A 400 W servo motor hangs on a plate inside a robot's base. Two of these pieces, 2,400 a year, join the plate to the casting's ceiling, 46.5 mm above it, and lead the motor's heat away. Allow 30 W for the pair.

Take each piece's own vertical axis as datum, y rearward. Both plate and ceiling have two holes for M5 screws at y ±6.5. The screws reach 9.65 mm in from below and 8.85 mm from above. The two axes are 36 mm apart, and the belt must stay visible between them.

The motor's pulley, Ø60.2 over its flanges, turns about an axis 42.5 mm in front and midway between the two. Battery cells lie 13.4 mm behind the two axes, and everything on the plate slides 1 mm each way to tension the belt. The belt pulls with up to 170 N, 40 mm below the ceiling.

Heat decides this piece. Each post carries 85 N on a 40 mm lever, 3.4 N m, and a section of 15.875 x 22.225 mm sees only 2.6 MPa from that. The same section in 6061-T6 gives the pair 0.0465 / (167 x 0.000706) = 0.4 K/W, so 30 W costs 12 K from plate to casting. Steel conducts about a third as well.

The block is milled square to 46.5 mm long, with its long side along y, where the belt pulls and the screws lie. Its rear face stands 11.1 mm from the axis, which leaves 1.3 mm to the battery cells after the 1 mm of travel. The corner nearest the pulley clears the flanges by 2.9 mm. Between the two posts 20 mm stays open for a view of the belt.

Each end has two M5 threads, 11 mm deep, so neither screw bottoms.

CAD program (FreeCAD, mm):

```python
"""Post."""

import FreeCAD as App
import Part
from FreeCAD import Vector

SIDES = (1, -1)
PITCH = {2: 0.4, 2.5: 0.45, 3: 0.5, 4: 0.7, 5: 0.8, 6: 1, 10: 1.5, 16: 1.5}  # M16 is a fine thread

length = 46.5
section = (15.875, 22.225)
m = 5
thread = 11
holes = [(0, side * 6.5) for side in SIDES]


def cutters(top, floor, size, spots):
    """The solids that a feature takes away."""
    way = 1 if top > floor else -1
    core, bottom = (size - PITCH[size]) / 2, floor - way * 2 * PITCH[size]
    solids = []
    for x, y in spots:
        start, inward = Vector(x, y, top), Vector(0, 0, -way)
        solids.append(Part.makeCylinder(size / 2, abs(top - floor), start, inward))
        solids.append(Part.makeCylinder(core, abs(top - bottom), start, inward))
    return solids


post = Part.makeBox(section[0], section[1], length, Vector(-section[0] / 2, -section[1] / 2, 0))
for top, floor in ((0, thread), (length, length - thread)):
    for solid in cutters(top, floor, m, holes):
        post = post.cut(solid)

result = post.removeSplitter()
Part.show(result)
```
